The left shank bar of a child's brace ends at the ankle. Design the piece that carries it into the ankle joint and rests on the joint's two stops.

Datum: the ankle axis and the joint's mid-plane; x back, y up the shank, z outward.
- The joint's slot is 4.7 mm wide, with a 0.3 mm washer on each side. Its floor is 9 mm below the axis; above, its cheeks are rounded to a 13 mm radius about the axis.
- A pressed bush, 8 mm outside and 3.9 mm long, turns on the pivot.
- The foot's level line dips 5 degrees toward the rear from x. Along it, 10.6 mm each way, stand flat-ended pins 4 mm across, their tops 4.5 mm below. They are reset for up to 20 degrees of tilt each way.
- Shank bar: 12 × 4.76 mm. Its outer face is at z −0.5 at y 14.5, leaning inward 4 degrees going up. From there, the bar itself begins 4 mm on, and its plain 4.5 mm holes lie 10 and 30 mm on. It must let out by 10 mm.
- 20 N m, or 2.0 kN on one pin. 40 a year.

The stops decide the material. A round lobe on a flat pin end, with 2.0 kN on under 4 mm of width, sees about 2,100 MPa of contact pressure. So the tongue is stainless 420, milled, then hardened, with its bore ground. Some bedding-in has to be checked on a sample.

Each lobe has a radius of 4.5 mm about a point on the foot's level line. Its lowest point stays under that centre as the ankle tilts, so at 20 degrees the contact has moved only 0.6 mm from the pin's middle. The lobes are trimmed to a 13.5 mm radius about the axis. Between them a boss of 6.5 mm radius leaves 2.5 mm of wall round the bush. At 20 degrees the lowered lobe bears 0.9 mm from the trimmed edge, and the contact reaches about 0.17 mm to each side, so the edge can be broken. A trim to 13 mm, flush with the cheeks, would leave only 0.19 mm, and breaking the edge would cut into the contact.

The leaf is 4 mm thick for the slot. The tail thickens to 7 mm, with a channel whose flanks hold the bar. Four tapped M4 holes, 10 mm apart, give the 10 mm of growth. There, 20 N m gives about 82 MPa; in the leaf just below, 16 mm wide, it gives 117 MPa.

The model, in OpenSCAD:

```openscad
// Left ankle tongue.

$fn = 96;
eps = 0.01;

THIGH_LEAN = 5;
KNEE_SET = 14;  // flexion that is built into the locked knee
SOLE_PITCH = 4;
BAR_W = 12;
SPLAY = 4;
CHANNEL_FROM = 1.5;
BAR_HOLES = [10, 30];
TAIL_L = 38;
GROWTH_PITCH = 10;  // the tails at hip and ankle have a row of holes, so that the bar can be let out
M4 = 4;
LEAD_IN = 0.3;
CORNER_R = 2.5;
ROOT_R = 3.5;
FORK_T = 11;
TONGUE_T = 4;
TONGUE_SHOULDER = 14.5;
BUSH_D = 8;
KNEE_BAR_W = 16;
ANKLE_R = 13;
ANKLE_BOSS_R = 6.5;
STOP_AT = 10.6;
LOBE_R = 4.5;
LOBE_TRIM_R = 13.5;  // past the fork's cheeks, so that a lowered lobe bears well inside its trimmed edge

// The end of a joint's part that takes a bar. Its channel opens toward the wearer.
tail_floor = -0.5;  // of the channel at the shoulder, measured outward
web = 4;  // behind the floor
flank = 3;  // above the floor
growth = 10;
tail_length = TAIL_L + growth;
tail_end = TONGUE_SHOULDER + tail_length;

SHANK_LEAN = KNEE_SET - THIGH_LEAN;

// On the channel's floor at the shoulder: x runs along the bar, and z out of the channel.
module seat() {
    translate([0, TONGUE_SHOULDER, tail_floor])
        rotate([-SPLAY, 0, 0])
            rotate([180, 0, 90])
                children();
}

// It flares at the tail's end, to lead the bar in, and runs on past it.
module channel_face() {
    half = [
        [CHANNEL_FROM, BAR_W / 2],
        [tail_length - 2, BAR_W / 2],
        [tail_length + 2, BAR_W / 2 + 1],
        [tail_length + 10, BAR_W / 2 + 1]
    ];
    corners = concat(
        [for (p = half) [p[0], -p[1]]],
        [for (i = [len(half) - 1 : -1 : 0]) half[i]]
    );
    offset(r = -CORNER_R) offset(delta = CORNER_R)
        offset(r = CORNER_R) offset(delta = -CORNER_R)
            polygon(corners);
}

// What is cut from a tail: both its sides from the start on, the channel, and the tapped holes.
module tail_cuts(start = 0) {
    seat() {
        for (z = [[-20, -web], [flank, 20]])
            translate([start, -20, z[0]])
                cube([tail_length + 20 - start, 40, z[1] - z[0]]);
        linear_extrude(10)
            channel_face();
        for (far = [BAR_HOLES[0] : GROWTH_PITCH : BAR_HOLES[1] + growth])
            translate([far, 0, 0])
                cylinder(d = M4, h = 4 * web, center = true);
    }
}

module tail_face() {
    translate([-KNEE_BAR_W / 2, 0])
        square([KNEE_BAR_W, tail_end]);
}

// Fillets between the tail's edges and the round head.
module tail_roots(radius) {
    x = KNEE_BAR_W / 2 + ROOT_R;
    y = sqrt(pow(radius + ROOT_R, 2) - x * x);
    for (m = [0, 1])
        mirror([m, 0])
            difference() {
                polygon([[0, 0], [x, y], [0, y]]);
                translate([x, y]) circle(ROOT_R);
            }
}

// A lobe lies on each stop pin.
module ankle_tongue_face() {
    offset(r = -CORNER_R) offset(delta = CORNER_R)
        intersection() {
            union() {
                rotate(SOLE_PITCH - SHANK_LEAN) {
                    translate([-3 * ANKLE_R / 2, 0])
                        square([3 * ANKLE_R, 2 * ANKLE_R]);
                    for (x = [STOP_AT, -STOP_AT])
                        translate([x, 0]) circle(LOBE_R);
                }
                circle(ANKLE_BOSS_R);
            }
            circle(LOBE_TRIM_R);
        }
    tail_face();
    tail_roots(LOBE_TRIM_R);
}

module bush_hole() {
    cylinder(d = BUSH_D, h = 2 * FORK_T, center = true);  // H7
    for (m = [0, 1])
        mirror([0, 0, m])
            translate([0, 0, TONGUE_T / 2 - LEAD_IN])
                cylinder(r1 = BUSH_D / 2, r2 = BUSH_D / 2 + LEAD_IN + eps, h = LEAD_IN + eps);
}

// A thin leaf on a thicker tail.
module tongue() {
    difference() {
        linear_extrude(2 * FORK_T, center = true)
            ankle_tongue_face();
        for (m = [0, 1])
            mirror([0, 0, m])
                translate([-20, -3 * TONGUE_SHOULDER, TONGUE_T / 2])
                    cube([40, 4 * TONGUE_SHOULDER, FORK_T]);
        tail_cuts(-2);
        bush_hole();
    }
}

tongue();
```
